Nitrogen and argon freeze on a stack of five panels in a cryopump, at about 20 K, and each panel also carries 2 mm charcoal granules for hydrogen on its upper face, outside 33 mm radius. Gas arrives from below, mostly through an open ring outside 105.5 mm radius; a louver within that radius stops room radiation that comes straight up, but not all that slants, and frost-forming gas should meet bare metal before charcoal. Panels repeat every 19.66 mm up the axis, with closed-walled spacers of 56 mm outside and 38 mm inside diameter between them, and four M5 screws on 47 mm, at 45° to the axes, clamp the stack to the cold station above. Each must pass about 1 W inward to the clamped ring, no space may trap gas, and 1,500 panels a year are wanted.

The shape follows from where the gas comes from. Each panel is flat to 66 mm radius, then rises outward at 30° to a rim at about 96 mm. The bare underside of that slope faces down and out, towards the open ring, while the charcoal lies behind it on 279 cm² of upper face. The rim stays 9 mm inside the louver's edge, so only slanting radiation reaches it. Between one panel's charcoal and the next panel's slope, 14 mm stays open for gas.

Oxygen-free copper, 0.76 mm thick, is enough for the heat: 1 W brought in from the rim costs about 0.3 K, taking 1,000 W/mK at 20 K. Soft copper spins well over a simple former, with a 4 mm radius at the bend. Nickel plating keeps the surface from tarnishing and absorbing more radiation.

Four 5.5 mm holes pass the screws. A 6 mm hole in the centre vents the space inside the spacers.

The part in OpenSCAD (millimetres):

```openscad
// Cold panel.

$fn = 96;

CLEAR_5 = 5.5;  // clearance holes
STATION2_PCD = 47;
PANEL_T = 0.76;
PANEL_FLAT = 66;
PANEL_R = 96;
PANEL_ANGLE = 30;
PANEL_CORNER = 4;
PANEL_BORE = 6;

eps = 0.01;

function polar(r, angles) = [for (a = angles) r * [cos(a), sin(a)]];

function circle_of(r, n, start = 0) =
    polar(r, [for (i = [0 : n - 1]) start + i * 360 / n]);

PANEL_SCREWS = circle_of(STATION2_PCD / 2, 4, 45);

module holes(places, d, z0, z1) {
    for (p = places)
        translate([p[0], p[1], z0 - eps])
            cylinder(d = d, h = z1 - z0 + 2 * eps);
}

// Half section: flat, rounded corner, then the sloping rim with a square-cut end
module panel_section() {
    corner = [PANEL_FLAT - PANEL_CORNER * tan(PANEL_ANGLE / 2), PANEL_CORNER];
    rim = [PANEL_R, (PANEL_R - PANEL_FLAT) * tan(PANEL_ANGLE)];
    steps = 10;
    upward = [for (i = [0 : steps]) -90 + i * PANEL_ANGLE / steps];
    downward = [for (i = [steps : -1 : 0]) upward[i]];

    polygon(concat(
        [[PANEL_BORE / 2, 0]],
        [for (p = polar(PANEL_CORNER, upward)) corner + p],
        [rim, rim + PANEL_T * [sin(PANEL_ANGLE), -cos(PANEL_ANGLE)]],
        [for (p = polar(PANEL_CORNER + PANEL_T, downward)) corner + p],
        [[PANEL_BORE / 2, -PANEL_T]]
    ));
}

module panel() {
    difference() {
        rotate_extrude($fn = 360) panel_section();
        holes(PANEL_SCREWS, CLEAR_5, -PANEL_T, 0);
    }
}

panel();
```
